- Two of these close round each link of a snake robot and form its smooth outside, 56 mm across. 140 a year.
- Datum: the front joint's axis at x = 0; the rear axis, square to it, is at x = 70.
- Inside: a servo, 28.5 x 34 mm, from x = 34.75 to 81.25. A 3.5 mm cable on its 28.5 mm wide back needs 8 mm of width to sway.
- On the servo: its horn and idler, 20.5 mm across, turn on the rear axis, with their faces 19 and 19.4 mm from the spine. A cable clip on its back is held by its foot, which the covers close over: 2.4 mm high, from x = 47.4 to 51.8, 9 mm wide and 12 mm over its ears.
- Front: covers a bracket arm 24 mm wide, its face 21.4 mm from the spine, and the cable that crosses the axis there. Between the arms, the link ahead sweeps a ball of 28 mm radius.
- Rear: turns ±90° between bracket arms 38.4 mm apart. Six teeth, 2.4 mm thick at 5.4 mm pitch, must sink into each flank.
- The rim of a toothed frame ends at x = 34.75, and its front stop face is at x = 27.8. Wire guides on it reach back to x = 42 at most.
- Load: a 16 mm rung presses with up to 28 N and drags along.
- The wires are already in place when the covers go on.

The covers must close over laid wires, so the skin is split along the spine and every hollow opens toward the split. Both halves are the same part, printed in ABS on the parting face. Supports stay inside and the rubbing faces come out clean.

The front is a domed cheek, 28 mm wide with a round end, hollowed so that the cable can enter at any angle. The rear is a tongue 37.2 mm wide with a ball nose, at least 0.4 mm clear of each arm. Its slots are 3 mm wide for the 2.4 mm teeth. The skin is 2 mm thick, and 1.6 mm in the hood at the cheek's round end and under most of each slot. It is thinner on the tongue's flat sides, at 1.3 mm, and where the slots' flat ends lie over the servo's seat, at 1.15 mm.

The servo's seat has 0.3 mm of play at the walls and 0.6 mm at the floor, which is printed on supports. Half-round crush ribs, 0.05 mm tight, take up that scatter.

Each half has one M2 screw hole, one hole for a heat-set insert, and two dowel holes, so the seam has no step.

The model, in FreeCAD:

```python
"""Link shell. Half of a link's skin: a domed cheek in front, half of the slotted tongue behind.
All its hollows open toward the parting face, so it drops straight over the wires."""

import FreeCAD as App
import Part
from FreeCAD import Vector
import math

LINK = 70
BODY_R = 28
WALL = 2
GAP = 0.5  # between links that turn on each other
PLAY = 0.2  # round what a printed piece holds
SEAT_PLAY = 0.3  # between a shell's upright faces and what it closes over
FLOOR_PLAY = 0.6  # at a seat's floor, which is printed on supports
SERVO_L, SERVO_W, SERVO_H = 46.5, 28.5, 34
SERVO_NOSE = 11.25
SERVO_END = LINK + SERVO_NOSE - SERVO_L
HORN_D = 20.5
HORN_SPAN = 38
M2_CLEAR = 2.4
M2_HEAD = 4.4
RUN_OUT = 1.5
INSERT_D, INSERT_L = 3, 4
SHEET = 2
BRACKET_W = 24
FORK_PLAY = 0.4  # over horn and idler; the idler slides out along its journal to meet its arm
ARM_FACES = (HORN_SPAN / 2 + SHEET, HORN_SPAN / 2 + FORK_PLAY + SHEET)  # horn's side, idler's side
WEB_FRONT = 29.25
WEB_BACK = WEB_FRONT + SHEET
EDGE = 0.3
TONGUE_W = 37.2
CHEEK_W = 28
CHEEK_FACE = max(ARM_FACES) + SEAT_PLAY
SHOULDER = LINK - CHEEK_W / 2 - GAP
SHOULDER_RAMP, SHOULDER_DROP = 4, 1.5
TEETH = 6
TOOTH_PITCH = 5.4
SLOT_W = 3
TOOTH_TIP, TOOTH_RAMP, TOOTH_DROP = 16.5, 11, 3.8  # the teeth rise from the nose at 19 degrees
RAMP_END = TOOTH_TIP + TOOTH_RAMP
SLOT_START, SLOT_END = 2, 29.3  # from the joint's axis
SLOT_SHIFT, SLOT_FLOOR = 1, 16  # the floor is a ball set back from the nose's, and runs out into it at 6 degrees
SLOT_WALL = 1.6
COMB_W = 32.6
COMB_FLOAT = 0.2
COMB_FRONT = WEB_BACK + COMB_FLOAT
CHANNEL_W = 18
MOUTH_X, MOUTH_WALL = 3.5, 1.6  # the cheek's round end is a hood over the lead
LEDGE_X, LEDGE_W = LINK - BRACKET_W / 2 - SEAT_PLAY, 16  # under the hood's rim, clear of the bracket's swing
BOSS_D, BOSS_X, BOSS_Z, BOSS_SEAT = 7.8, 51.6, 24.6, 5
RECESS_LIP, RECESS_LIP_W, WINDOW_RIM = 5, 3.4, 22  # lands in place of feather edges
RIB_D, RIB_LEAD, RIB_START, RIB_X = 1.4, 1.5, 6, 79.5
CRUSH = 0.05
FLARE, FLARE_ANGLE, BEVEL = 0.4, 20, 0.8  # lead-ins at the seat's mouth, and on bosses and stops
STOP_Z = 12.4
NOSE_STOP_X, NOSE_STOP_T = LINK + SERVO_NOSE + SEAT_PLAY, 5.4
FENCE_RIB_Z = 13.5
RIM_RIB_Y = (1, 9)  # from and to, behind each rim of the comb
DOWEL_D, DOWEL_L, GLUE_PLAY = 2, 8, 0.1
DOWEL_X, DOWEL_Z = NOSE_STOP_X + NOSE_STOP_T / 2, 15.4
DOWEL_BOSS = DOWEL_L / 2 + GAP + WALL
LEAD_D = 3.5  # over its braid
GROOVE_X = COMB_FRONT + GAP
GROOVE_W = LEAD_D + 2 * SEAT_PLAY
GUIDE_X, GUIDE_R = GROOVE_X + GROOVE_W / 2, 23
FENCE_X = RAMP_END + SEAT_PLAY
CLIP_W = 9
TOE_L = 4.4
TOE_H = 2.4
EAR_D = 2
EAR_SPAN = 12
DUCT_W, DUCT_Z, DUCT_BEND = 8, 19.5, 4 * LEAD_D
ORIGIN = Vector(0, 0, 0)
X, Y, Z = Vector(1, 0, 0), Vector(0, 1, 0), Vector(0, 0, 1)
SIDES = (1, -1)
FAR = 4 * BODY_R


def polygon(points):
    """A flat face with corners at the points."""
    return Part.Face(Part.makePolygon(points + points[:1]))


def beam(x, length, width, height):
    """A box that begins at x and is centred on the spine."""
    return Part.makeBox(length, width, height, Vector(x, -width / 2, -height / 2))


def beyond(y):
    """All that lies outward of y."""
    return Part.makeBox(2 * FAR, FAR, 2 * FAR, Vector(-FAR, y, -FAR))


def ball(x, radius):
    """A ball on the spine, with its seam on the side of the other half."""
    return Part.makeSphere(radius).rotated(ORIGIN, Z, -90).translated(Vector(x, 0, 0))


def ramp(top, length, drop):
    """The ring that is cut away to let the body fall from its full size at top, by drop over length."""
    low, high = (top + 2 * length, BODY_R - 2 * drop), (top - length, BODY_R + drop)
    profile = polygon([Vector(x, -r, 0) for x, r in (low, high, (low[0], high[1]))])
    return profile.revolve(ORIGIN, X, 360)


def clip_foot(play=0):
    """Plan of the bay clip's toes and ears, or with play, of their room in the shells."""
    start = BOSS_X - BOSS_D / 2 - SEAT_PLAY
    ear_x, ear_r, ear_y = start + TOE_L - EAR_D / 2, EAR_D / 2 + play, (EAR_SPAN - EAR_D) / 2
    near, far, toe_y = ear_x - ear_r, ear_x + ear_r, CLIP_W / 2 + play
    toes = Part.makePolygon([
        Vector(near, ear_y, 0),
        Vector(near, toe_y, 0),
        Vector(start, toe_y, 0),
        Vector(start, -toe_y, 0),
        Vector(near, -toe_y, 0),
        Vector(near, -ear_y, 0),
    ])
    low_ear = Part.Arc(Vector(near, -ear_y, 0), Vector(ear_x, -ear_y - ear_r, 0), Vector(far, -ear_y, 0))
    back = Part.LineSegment(Vector(far, -ear_y, 0), Vector(far, ear_y, 0))
    high_ear = Part.Arc(Vector(far, ear_y, 0), Vector(ear_x, ear_y + ear_r, 0), Vector(near, ear_y, 0))
    return Part.Face(Part.Wire(toes.Edges + [low_ear.toShape(), back.toShape(), high_ear.toShape()]))


def capsule(start, end, radius):
    """A round bar along the spine from start, with a ball about end."""
    reach = math.copysign(radius, end - start)
    tip, rim = Vector(end + reach, 0, 0), Vector(end, -radius, 0)
    middle = Vector(end + reach * math.sqrt(0.5), -radius * math.sqrt(0.5), 0)
    sides = Part.makePolygon([rim, Vector(start, -radius, 0), Vector(start, 0, 0), tip])
    profile = Part.Face(Part.Wire(sides.Edges + [Part.Arc(tip, middle, rim).toShape()]))
    return profile.revolve(ORIGIN, X, 360)


def cheek_block(length):
    """What a cheek may fill. Its round end is domed by the body's ball about the joint."""
    y, r = CHEEK_FACE, CHEEK_W / 2
    end = Part.Arc(Vector(0, y, r), Vector(-r, y, 0), Vector(0, y, -r))
    sides = Part.makePolygon([Vector(0, y, -r), Vector(length, y, -r), Vector(length, y, r), Vector(0, y, r)])
    plan = Part.Face(Part.Wire([end.toShape()] + sides.Edges))
    return plan.extrude(Vector(0, BODY_R + GAP - CHEEK_FACE, 0))


def cheek_hollow(length, width):
    """The wires' channel from the axis, vaulted like the cheek over it. Its mouth is open all round the cheek's end,
    so that the lead comes in under the rim at any angle of the joint."""
    mouth = ball(0, BODY_R - MOUTH_WALL).common(beyond(CHEEK_FACE - PLAY))
    # the channel's walls stay, where they bear on the bracket's arm
    mouth = mouth.cut(beam(MOUTH_X, FAR, FAR, BRACKET_W))
    hollow = Part.makeBox(length, BODY_R, width, Vector(0, CHEEK_FACE - PLAY, -width / 2))
    return hollow.common(capsule(LINK, 0, BODY_R - WALL)).fuse(mouth)


def servo_seat():
    """What the room inside a shell leaves standing: the solid zone behind the slots."""
    block = Part.makeCylinder(SLOT_END + SLOT_WALL, 2 * FAR, Vector(LINK, -FAR, 0), Y)
    return block.common(beam(LINK - FAR / 2, FAR, 3 * FAR, SERVO_H + 2 * SEAT_PLAY))


def pocket(start, length, width, height):
    """The room in a half shell for a box that begins at start, with a flared mouth."""
    room = beam(start - SEAT_PLAY, length + 2 * SEAT_PLAY, width + 2 * FLOOR_PLAY, height + 2 * SEAT_PLAY)
    rims = []
    for y in (0, WALL):
        grow = SEAT_PLAY + FLARE - y * math.tan(math.radians(FLARE_ANGLE))
        x1, x2, z = start - grow, start + length + grow, height / 2 + grow
        rims.append(Part.makePolygon([
            Vector(x1, y, -z), Vector(x1, y, z), Vector(x2, y, z), Vector(x2, y, -z), Vector(x1, y, -z)
        ]))
    return room.fuse(Part.makeLoft(rims, True, True))


def crush_rib(start, end, presses):
    """A half-round rib that bears on the line from start to end, and rises from its wall at start."""
    start, end, presses = Vector(*start), Vector(*end), Vector(*presses)
    line = end - start
    inward = presses * -1
    rib = Part.makeCone(RIB_D / 2 - FLARE, RIB_D / 2, RIB_LEAD)
    rib = rib.fuse(Part.makeCylinder(RIB_D / 2, line.Length - RIB_LEAD, Vector(0, 0, RIB_LEAD)))
    turn = App.Rotation(inward, line.cross(inward), line, "ZXY")
    rib.Placement = App.Placement(start + inward * (RIB_D / 2 - CRUSH), turn)
    return rib


def servo_ribs():
    """Four on the walls, two on the nose's stops, and two on the floor, in line with the screws that crush them."""
    flank, nose, ribs = SERVO_W / 2, LINK + SERVO_NOSE, []
    for side in SIDES:
        face = side * SERVO_H / 2
        ribs += [crush_rib((x, RIB_START, face), (x, flank - WALL, face), (0, 0, -side)) for x in (BOSS_X, RIB_X)]
        ribs.append(crush_rib((nose, RIB_START, side * DOWEL_Z), (nose, flank, side * DOWEL_Z), (-1, 0, 0)))
        ribs.append(crush_rib((BOSS_X, flank, side * STOP_Z), (BOSS_X, flank, face + side * GAP), (0, -1, 0)))
    return ribs


def ducts():
    """The lead's way along the servo's back, half in each shell: it dips under the screw and rises to the idler's rim.
    The clip's foot lies in its near end. The horn's side has an empty twin, so that both halves are alike"""
    duct = Part.makeBox(2 * BOSS_D, DUCT_W, GROOVE_W + WALL, Vector(BOSS_X - BOSS_D / 2, -DUCT_W / 2, SERVO_H / 2))
    bend = Part.makeCylinder(DUCT_BEND - GROOVE_W / 2, 2 * DUCT_W, Vector(BOSS_X, -DUCT_W, DUCT_Z + DUCT_BEND), Y)
    foot = clip_foot(SEAT_PLAY).extrude(Vector(0, 0, TOE_H + SEAT_PLAY)).translated(Vector(0, 0, SERVO_H / 2))
    duct = duct.cut(bend).fuse(foot)
    return [duct, duct.rotated(ORIGIN, X, 180)]


def tongue_cuts():
    """All that is cut from the rear of a shell: shoulders, slots, the seat of the servo, and the lead's duct."""
    floor_r, height = math.hypot(BODY_R, SLOT_START + SLOT_SHIFT), SERVO_H + 2 * SEAT_PLAY
    # a rung presses the next link's hood onto a ledge on either side of the duct, and not onto the lead
    ledges = ball(LINK, BODY_R - WALL).common(beam(LEDGE_X - FAR, FAR, LEDGE_W, FAR))
    shoulders = beam(SHOULDER, FAR, FAR, FAR).fuse(ramp(SHOULDER - SHOULDER_RAMP, SHOULDER_RAMP, SHOULDER_DROP))
    shoulders = shoulders.cut(beam(-LINK - FAR, 2 * (LINK + FAR), FAR, TONGUE_W)).cut(ledges)

    slots = []
    slot_ends = Part.makeCylinder(SLOT_END, BODY_R, Vector(LINK, SLOT_FLOOR, 0), Y)
    slot_floor = ball(LINK + SLOT_SHIFT, floor_r)
    for i in range(TEETH):
        z = (i - (TEETH - 1) / 2) * TOOTH_PITCH
        slot = Part.makeBox(FAR, BODY_R, SLOT_W, Vector(LINK - SLOT_START / 2 - FAR, SLOT_FLOOR, z - SLOT_W / 2))
        slots.append(slot.common(slot_ends).cut(slot_floor))

    seat = ball(LINK + SLOT_SHIFT, floor_r - SLOT_WALL).common(ball(LINK, BODY_R - WALL))
    seat = seat.common(beam(LINK - FAR / 2, FAR, FAR, height))
    seat = seat.fuse(Part.makeCylinder(HORN_D / 2 + GAP, TONGUE_W + GAP, Vector(LINK, 0, -(TONGUE_W + GAP) / 2)))
    # two ribs behind the servo's nose stop the shell toward the head, and end in bosses for the dowels
    for side in SIDES:
        middle = Vector(0, 0, side * (STOP_Z + BODY_R / 2))
        seat = seat.cut(beam(NOSE_STOP_X, WALL, FAR, BODY_R).translated(middle))
        seat = seat.cut(beam(NOSE_STOP_X, NOSE_STOP_T, 2 * DOWEL_BOSS, BODY_R).translated(middle))
    return [shoulders, *slots, seat, pocket(SERVO_END, SERVO_L, SERVO_W, SERVO_H), *dowel_holes(), *ducts()]


def dowel_holes():
    """Each half has one dowel set in epoxy, as a press fit would craze the ABS, and takes the other half's with a push."""
    holes = []
    for side, d in zip(SIDES, (DOWEL_D + PLAY, DOWEL_D + GLUE_PLAY)):
        mouth = Part.makeCone(d / 2 + EDGE, d / 2, EDGE, Vector(DOWEL_X, 0, side * DOWEL_Z), Y)
        hole = Part.makeCylinder(d / 2, DOWEL_L / 2 + GAP - EDGE, Vector(DOWEL_X, EDGE, side * DOWEL_Z), Y)
        holes.append(mouth.fuse(hole))
    return holes


def bosses(*places):
    """Screw bosses that stand on the parting face, a pair at each place along the spine."""
    posts = []
    for x in places:
        x1, x2 = x - BOSS_D / 2, x + BOSS_D / 2
        for side in SIDES:
            z = side * (SERVO_H / 2 + SEAT_PLAY + BOSS_D) - BOSS_D
            profile = polygon([
                Vector(x1 + BEVEL, 0, z),
                Vector(x2, 0, z),
                Vector(x2, BODY_R, z),
                Vector(x1, BODY_R, z),
                Vector(x1, BEVEL, z),
            ])
            posts.append(profile.extrude(Vector(0, 0, 2 * BOSS_D)))
    return posts


def boss_holes(*places):
    """A sunk screw on one side and a heat-set insert on the other, so that both halves are alike."""
    holes = []
    for x in places:
        holes += [
            Part.makeCylinder(M2_CLEAR / 2, BODY_R, Vector(x, 0, BOSS_Z), Y),
            Part.makeCylinder(M2_HEAD / 2, BODY_R, Vector(x, BOSS_SEAT, BOSS_Z), Y),
            Part.makeBox(RECESS_LIP_W, BODY_R, BODY_R, Vector(x - RECESS_LIP_W / 2, RECESS_LIP, BOSS_Z)),
            Part.makeCylinder(INSERT_D / 2, INSERT_L + RUN_OUT, Vector(x, 0, -BOSS_Z), Y),
        ]
    return holes


swept = Part.makeCylinder(BODY_R + GAP, 2 * FAR, Vector(0, 0, -FAR))
swept = swept.fuse(beam(-FAR, FAR, FAR, 2 * FAR))
# beside the cheek the body rises with the teeth
swept = swept.fuse(ramp(RAMP_END, -TOOTH_RAMP, TOOTH_DROP))
swept = swept.cut(cheek_block(LINK))

room = Part.makeCylinder(BODY_R - WALL, BOSS_X - RAMP_END, Vector(RAMP_END, 0, 0), X).rotated(ORIGIN, X, 90)
for block in (servo_seat(), *bosses(BOSS_X)):
    room = room.cut(block)

shell = capsule(LINK / 2, 0, BODY_R).fuse(capsule(LINK / 2, LINK, BODY_R))
shell = shell.common(beyond(0)).removeSplitter()

# window for the comb, and the way for the bracket's arm with its lead-in
comb_y, arm_z = COMB_W / 2 + GAP, BRACKET_W / 2 + SEAT_PLAY
outline = [
    (-FAR, FAR),
    (FAR, FAR),
    (FAR, WINDOW_RIM),
    (comb_y, WINDOW_RIM),
    (comb_y, arm_z + FLARE),
    (comb_y + FLARE, arm_z),
    (CHEEK_FACE, arm_z),
]
outline += [(y, -z) for y, z in reversed(outline)]
window = polygon([Vector(SERVO_END + SEAT_PLAY, y, z) for y, z in outline]).extrude(Vector(-FAR, 0, 0))

for cut in (window, swept, room, *tongue_cuts(), cheek_hollow(GUIDE_X, CHANNEL_W), *boss_holes(BOSS_X)):
    shell = shell.cut(cut)

ribs = servo_ribs()
for z in (FENCE_RIB_Z, -FENCE_RIB_Z):
    ribs.append(crush_rib((FENCE_X, COMB_W / 2 + GAP + FLARE, z), (FENCE_X, GUIDE_R, z), (1, 0, 0)))
# a limp joint folds until the link ahead meets the comb's rim, so a rib backs each rim
for side in SIDES:
    start, end = [(SERVO_END, y, side * math.sqrt((BODY_R - WALL / 2) ** 2 - y ** 2)) for y in RIM_RIB_Y]
    ribs.append(crush_rib(start, end, (-1, 0, 0)))
for rib in ribs:
    shell = shell.fuse(rib)

result = shell.removeSplitter()
Part.show(result)
```
